- Twelve a year, six in each rover, one in every drive unit.
- Job: sets two ball bearings apart inside a plain tube and passes their end thrust into it. The tube has no shoulder, so that bearings can be pressed in from both ends.
- Tube: 37 mm bore, 45 mm outside. Two countersunk M4 x 10 screws come through its wall, opposite each other, 5 mm from the face of the outer bearing.
- Bearings: 20 x 37 x 9 mm. The outer rings start at 25.5 mm diameter.
- Between the inner rings sits a turning sleeve, 24 mm outside and 10 mm long. A nut clamps the inner rings on it, and none of that force may pass through the balls.
- Load: 75 N of side thrust from a sliding wheel, several times that in a knock, and the press force at assembly.

The clamping nut settles the length. The sleeve between the inner rings is 10 mm long, so this ring is 9.9 mm. The nut then closes on the sleeve, and the outer rings keep 0.1 mm of freedom.

The outside is 36.96 mm, which slides into the 37 mm tube. The bore is 26.5 mm, so the ends bear on the outer rings only and stand clear of the turning sleeve. That leaves a wall of 5.2 mm for the thread of each M4 screw.

One hole is drilled straight across and tapped on both sides, 5 mm from the outer end. The two screws stand in for the shoulder that the tube lacks. 6061 is strong enough for thrusts of this size, and the part is a short turning job with one cross hole. All four end edges are chamfered 0.5 mm.

The model, in FreeCAD:

```python
"""Bearing spacer, placed as in its tube: Z runs outward along the axis, and the face of the outer bearing is at z = 90."""

import FreeCAD as App
import Part
from FreeCAD import Vector

SLIP = 0.04
DRIVE_D = 45
SPACER_Z = 85
X, Y, Z = Vector(1, 0, 0), Vector(0, 1, 0), Vector(0, 0, 1)
BEARING_SPACER = [(26.5, 80.1, 0.5), (37 - SLIP, 80.1, 0.5), (37 - SLIP, 90, 0.5), (26.5, 90, 0.5)]


def outline(points):
    """A polygon; the third number chamfers that corner."""
    corners = [Y * (diameter / 2) + Z * z for diameter, z, size in points]
    profile = []
    for i, corner in enumerate(corners):
        size = points[i][2]
        for neighbour in (corners[i - 1], corners[(i + 1) % len(corners)]):
            profile.append(corner + (neighbour - corner).normalize() * size)
    return Part.Face(Part.makePolygon(profile + profile[:1]))


def turned(section):
    return outline(section).revolve(Vector(0, 0, 0), Z, 360)


def cross_hole(z, diameter, across, way=Y):
    return Part.makeCylinder(diameter / 2, across, Z * z - way * (across / 2), way)


part = turned(BEARING_SPACER)
part = part.cut(cross_hole(SPACER_Z, 4, DRIVE_D, X))

result = part
Part.show(result)
```
